One retaining part has to serve two joints on each side of a mobile robot, four in all and 120 a year. At the wheel it keeps an aluminium hub on its shaft. The hub's bore is 20 mm with a keyway that reaches 12.8 mm from the axis, the shaft's end lies 1 mm below the hub's face and has an M8 thread, and openings in the hub begin 24 mm from the axis. A skidding wheel pulls outward with up to 470 N. At the suspension pivot it keeps a 16 mm pin, also threaded M8, in a bored aluminium cheek. There the pin stands 0.3 mm proud, and the cheek must not be pinched.

A flat disc suits both joints: on the wheel it bridges the shaft's recessed end and presses on the hub, and on the pivot it seats on the proud pin and leaves the cheek its 0.3 mm. It is turned from C45 bar, parted off, faced and blackened, 32 mm across and 4 mm thick with a 9 mm hole.

The diameter covers the hub's bore by 5.5 mm and its keyway by 2.7 mm, and stays well inside the openings.

Bridging the recess bends the disc, and the screw's tension counts for more than the wheel's 470 N. At 4 kN, about 6 N m on the screw, the bending under the head is roughly 200 MPa. C45 bears that with more reserve than soft steel. The screw must therefore be tightened to that torque and not to the full torque of an M8, and needs locking against vibration.

The part in CadQuery (millimetres):

```python
"""End cap."""

import cadquery as cq

CLEAR = {3: 3.4, 4: 4.5, 5: 5.5, 6: 6.6, 8: 9}
LEAD_IN = 0.5
CAP_D, CAP_T = 32, 4


def half_section(*points):
    """The half section of a turned piece, as (radius, z)."""
    return cq.Workplane("XZ").polyline(points).close()


def sleeve(bore, outside, length, edge=LEAD_IN):
    r, big = bore / 2, outside / 2
    return half_section(
        (r + edge, 0),
        (big - edge, 0),
        (big, edge),
        (big, length - edge),
        (big - edge, length),
        (r + edge, length),
        (r, length - edge),
        (r, edge),
    )


def make_end_cap():
    return sleeve(CLEAR[8], CAP_D, CAP_T).revolve(360, (0, 0, 0), (0, 1, 0))


result = make_end_cap()
```
